- Job: hold a servo motor's power lead so that pull, push, twist or lift never reaches the solder joints, whose cores have only 1 mm of slack.
- Datum: flat aluminium face, midway between two M2 threads at x ±6.2; the threads are about 3.8 deep. y runs along the lead.
- Lead: soft jacket, 7 mm diameter, axis 5.75 above the face. A rubber cradle 6 wide supports it from below.
- Screws: M2 × 4 socket heads, 3.8 across.
- Neighbours along the lead: a rubber neck ends at y −1.9, and feet of the cap above start at y 2.3.
- Inside the cap: 17.5 wide, 10.15 high.
- On the face, round the saddle: the cap's foam gasket. Its window is 16.5 wide and starts at y −2.
- Dry, warm place under the cap.
- Yearly need: 50,000.

The lead must be gripped, not just covered, in a space about 4 mm long. A strap bent from sheet does that with the least height, and a press makes it in one run of strip. Mild steel bends tightly and stays put under the screws.

The strap is 0.8 mm thick and 3.8 wide, as wide as a screw head. Its arch has an inner width of 6 mm, so it necks the 7 mm jacket by 1 mm; that holds against pull and twist. The top comes to 5.75 + 3 + 0.8 = 9.55 mm, 0.6 under the cap.

Straight legs run down to two ears, 16.2 mm over all, which leaves 0.15 mm to the gasket at each end. The inner bend radius is only 0.4 mm, because the screw heads start 0.5 mm from the legs. The holes are 2.2 mm, and an M2 × 4 screw still has 3.2 mm in the thread.

The model, in OpenSCAD:

```openscad
// Lead saddle.

$fn = 96;

POWER_H = 5.2;
GASKET_GAP = 0.55;
SADDLE_W = 3.8;
SADDLE_L = 16.2;
SADDLE_T = 0.8;
SADDLE_BEND = 0.4;
SADDLE_SCREW = 6.2;
SADDLE_HOLE = 2.2;
SADDLE_BORE = 6;  // it necks the lead's jacket by 1 mm
LEAD_H = GASKET_GAP + POWER_H;

inner = SADDLE_BORE / 2;
outer = inner + SADDLE_T;
bend_x = outer + SADDLE_BEND;
bend_z = SADDLE_T + SADDLE_BEND;
eps = 0.01;

// points from angle a to angle b, both ends included
function arc(centre, r, a, b) =
    let (n = ceil($fn * abs(b - a) / 360))
    [for (i = [0 : n])
        let (t = a + (b - a) * i / n)
        centre + r * [cos(t), sin(t)]];

module strap() {
    polygon(concat(
        // upper skin, right to left
        [[SADDLE_L / 2, 0], [SADDLE_L / 2, SADDLE_T]],
        arc([bend_x, bend_z], SADDLE_BEND, 270, 180),
        arc([0, LEAD_H], outer, 0, 180),
        arc([-bend_x, bend_z], SADDLE_BEND, 0, -90),
        [[-SADDLE_L / 2, SADDLE_T], [-SADDLE_L / 2, 0]],
        // lower skin, left to right
        arc([-bend_x, bend_z], SADDLE_BEND + SADDLE_T, -90, 0),
        arc([0, LEAD_H], inner, 180, 0),
        arc([bend_x, bend_z], SADDLE_BEND + SADDLE_T, 180, 270)
    ));
}

module saddle() {
    difference() {
        rotate([90, 0, 0])
            linear_extrude(SADDLE_W, center = true)
                strap();
        for (side = [1, -1])
            translate([side * SADDLE_SCREW, 0, -eps])
                cylinder(d = SADDLE_HOLE, h = SADDLE_T + 2 * eps);
    }
}

saddle();
```
